In a painting robot's wrist, a small ball bearing on a thin drive shaft has to be held endwise from both sides. One kind of spacer should serve both places.

- Shaft: 5.99 mm diameter, up to 2,100 rpm.
- Bearing: 6 × 10 × 3 mm. Its inner ring's face ends at 7.3 mm diameter; the outer ring beyond it turns at another speed and must not be touched.
- First place: fills exactly 18 mm between the bearing and a gear's shims, which are 12 mm across.
- Second place: on the bearing's other side, in a 9 mm bore that turns separately; there the spacer is bonded to the shaft.
- Gear thrust: about 10 N at peak.
- Greased, closed room.
- 600 a year.

The spacer is a plain tube, 18 mm long, because the first place fixes that length. The second has no fixed length, so it takes the same piece and gains 340 mm² of bonding surface.

Outside it is 8 mm, which leaves 0.5 mm all round in the 9 mm bore. Inside it is 6.1 mm, to slide over the shaft and leave a thin film for the bond.

A wall that thick would rub on the bearing's outer ring. So one end tapers over its last millimetre to 7.1 mm and meets only the inner ring. That end has 10 mm² of face, and 10 N on it gives 1 MPa. The other end keeps its full width for the shims.

Stainless 303 cuts cleanly, and the piece is turned, drilled and parted off in one chucking.

The model, in build123d:

```python
"""Thrust sleeve."""

from typing import NamedTuple
from build123d import *

BEND_LAY_X, TWIST_LAY_X = 107, 74
SHIM = 1  # a pack behind every bevel gear, made up for 0.03 to 0.06 of backlash


class Bevel(NamedTuple):
    teeth: int
    mate: int
    bore: float
    hub: float
    back: float  # from the apex


TWIST_WHEEL = Bevel(30, 20, 6, 17, 21)
BEND_START = BEND_LAY_X + 7
SLEEVE_LENGTH = BEND_START - TWIST_LAY_X - TWIST_WHEEL.back - SHIM
THRUST_SLEEVE = [(7.1, 0), (8, 1), (8, SLEEVE_LENGTH)], [(6.1, 0), (6.1, SLEEVE_LENGTH)]


def turned(outside, inside=None, face=Plane.XY):
    """The body between two turned lines, about the normal of a face."""
    inside = inside or [(0, outside[0][1]), (0, outside[-1][1])]
    with BuildPart() as body:
        with BuildSketch(Plane.XZ):
            Polygon(*((d / 2, z) for d, z in outside + inside[::-1]), align=None)
        revolve(axis=Axis.Z)
    return body.part if face is Plane.XY else body.part.moved(face.location)


result = turned(*THRUST_SLEEVE)
```
